Design the floor of a small servo housing. It shuts the motor chamber, backs up the motor and clamps the lead's soft relief.

Base z = 0, mid-length x = 0, +x toward the lead. The housing is 36 × 15.2 mm, R1.2 at the corners. The case above ends at z = 1.4; its chamber is 33.3 × 12.5 there, less corner posts that reach 2 mm inward of the screws. Four 1.6 mm screws come from below at (±16.1, ±5.7), with heads 2.8 across and 0.5 high that may not stand below the base. The motor, 12 mm wide, ends at z = 2.0, x = -9.75. Its tail, 5 mm across, and its tags at y = ±3.4 reach down to 1.1. A foam pad 3 × 4 mm, centred at x = -14.2, needs a 1.0 mm gap under the rear face. The relief has a collar 7.2 wide and 0.9 thick just inside the +x wall. Its neck, 5.4 wide and 3.4 high, lies in a notch of that wall, 2.8 high and open at the seam, where the floor squeezes it. Motor wires run along the floor. 300,000 a year.

This is a flat plate with local depth, 1.4 mm thick. I mould it in the same kind of stiff, dimensionally steady plastic that suits a screwed housing, PBT-GF30, parted at the seam with an edge gate at the motor end.

The motor's tail and tags reach below the seam, so a well 16 × 9.3 mm sinks to a 0.8 mm floor. That gives them 0.3 mm of room and lets the wires pass. Beside it, a bay at z = 1.0 sets the pad's gap.

A lip 0.9 mm high enters the chamber with 0.05 mm of play, locates the cover and makes the seam a poor path for dust. It is broken at the motor and at the relief's collar, where there is no room for it. Corner recesses 0.6 deep take the 0.5 mm screw heads and leave 0.8 mm of plastic under them.

The part in CadQuery (millimetres):

```python
"""Bottom cover."""

import math
import cadquery as cq

CASE_L = 36
CASE_W = 15.2
CORNER_R = 1.2
BLEND_R = 0.15
LOWER_SEAM, UPPER_SEAM = 1.4, 15.7
RECESS_R, RECESS_DEPTH = 1.55, 0.6
COVER_WALL = 1.5
CASE_WALL = 1.5
THIN_WALL = 0.8
DECK_Z = 17.8
WELL = (16, 9.3)
WELL_R = 3
LIP_H = 0.9
LEAD_IN = 0.3
PLAY = 0.05
DRAFT = 1
LEAST_DRAFT = 0.6
SCREW_GRID = (32.2, 11.4)
CLEAR_D = 1.9
CHAMBER_POST_R = 2.1
STAGE_CENTRES = [7.25, 7.65, 7.65, 8.4]
TIP_ROOM = 0.2
OUTPUT_X = 5.9
MOTOR_L = 15
TAIL_D = 5
END_ROOM = 0.45
PAD, PAD_SQUEEZE = (3, 4, 1.5), 1 / 3  # foam, as cut
RELIEF_COLLAR = (0.9, 7.2)


def lean(height, angle=LEAST_DRAFT):
    return height * math.tan(math.radians(angle))


CENTRE_PIN_X = OUTPUT_X - STAGE_CENTRES[3]
MOTOR_X = CENTRE_PIN_X - STAGE_CENTRES[0]
MOTOR_Z = DECK_Z - THIN_WALL
CHAMBER_TOP = UPPER_SEAM - COVER_WALL
FLOOR = THIN_WALL
WELL_X = MOTOR_X - TAIL_D / 2 - END_ROOM
PAD_X, PAD_Z = WELL_X - PAD[0] / 2, MOTOR_Z - MOTOR_L - (1 - PAD_SQUEEZE) * PAD[2]
END_WALL_X = CASE_L / 2 - CASE_WALL + lean(CHAMBER_TOP - LOWER_SEAM)  # inner face of the end wall, at the rim
CORNER_GRID = (SCREW_GRID[0] + CASE_W / 2, SCREW_GRID[1] + CASE_W / 2)


def level(z, x=0):
    return cq.Workplane("XY", origin=(x, 0, z))


def rounded(length, width, r):
    return cq.Sketch().rect(length, width).vertices().fillet(r).reset()


def corner(post_r):
    """The area round one screw, out past the corner of the case."""
    return rounded(CASE_W / 2 + 2 * post_r, CASE_W / 2 + 2 * post_r, post_r)


def plan(inset, post_r):
    """The case's outline drawn in by inset, less the four corners round the screws."""
    return (
        cq.Sketch()
        .rect(CASE_L - 2 * inset, CASE_W - 2 * inset)
        .rarray(*CORNER_GRID, 2, 2)
        .face(corner(post_r), mode="s")
        .reset()
        .vertices(">X or <X or >Y or <Y")
        .fillet(BLEND_R)
        .reset()
    )


cover = (
    level(LOWER_SEAM)
    .workplane(invert=True)
    .placeSketch(rounded(CASE_L, CASE_W, CORNER_R))
    .extrude(LOWER_SEAM, taper=DRAFT)
    .faces("<Z")
    .edges()
    .fillet(BLEND_R)
)

# Corner recesses for the screw heads
cover = cover.cut(level(0).rarray(*CORNER_GRID, 2, 2).placeSketch(corner(RECESS_R)).extrude(RECESS_DEPTH))

# Lip that enters the middle case, broken at the motor and at the strain relief
inset, post_r = CASE_L / 2 - END_WALL_X + PLAY, CHAMBER_POST_R
sections = [
    plan(inset + chamfer_in, post_r + chamfer_in).moved(cq.Location(cq.Vector(0, 0, z)))
    for z, chamfer_in in ((0, 0), (LIP_H - LEAD_IN, lean(LIP_H, DRAFT)), (LIP_H, LEAD_IN / 2))
]
lip = (
    level(LOWER_SEAM)
    .placeSketch(*sections)
    .loft(ruled=True)
    .cut(level(LOWER_SEAM).placeSketch(plan(inset + COVER_WALL, post_r + COVER_WALL)).extrude(LIP_H))
    .cut(
        level(LOWER_SEAM, END_WALL_X)
        .rect(2 * (RELIEF_COLLAR[0] + COVER_WALL), RELIEF_COLLAR[1] + TIP_ROOM)
        .extrude(LIP_H)
    )
    .cut(
        level(LOWER_SEAM, MOTOR_X)
        .rect(2 * (MOTOR_X - PAD_X) + PAD[0] + 2 * TIP_ROOM, CASE_W)
        .extrude(LIP_H)
    )
)
cover = cover.union(lip)

# Well for the wires, within the lip and 0.3 clear of the motor's tail and tags, with a bay for the pad
well = (
    level(LOWER_SEAM, WELL_X + WELL[0] / 2)
    .workplane(invert=True)
    .placeSketch(rounded(*WELL, WELL_R))
    .extrude(LOWER_SEAM - FLOOR, taper=20)
)
bay = (
    level(PAD_Z, PAD_X + END_ROOM / 2)
    .rect(PAD[0] + END_ROOM + TIP_ROOM, PAD[1] + TIP_ROOM)
    .extrude(LOWER_SEAM - PAD_Z)
)
cover = cover.cut(well).cut(bay)

cover = cover.cut(level(0).rarray(*SCREW_GRID, 2, 2).circle(CLEAR_D / 2).extrude(LOWER_SEAM))

result = cover
```
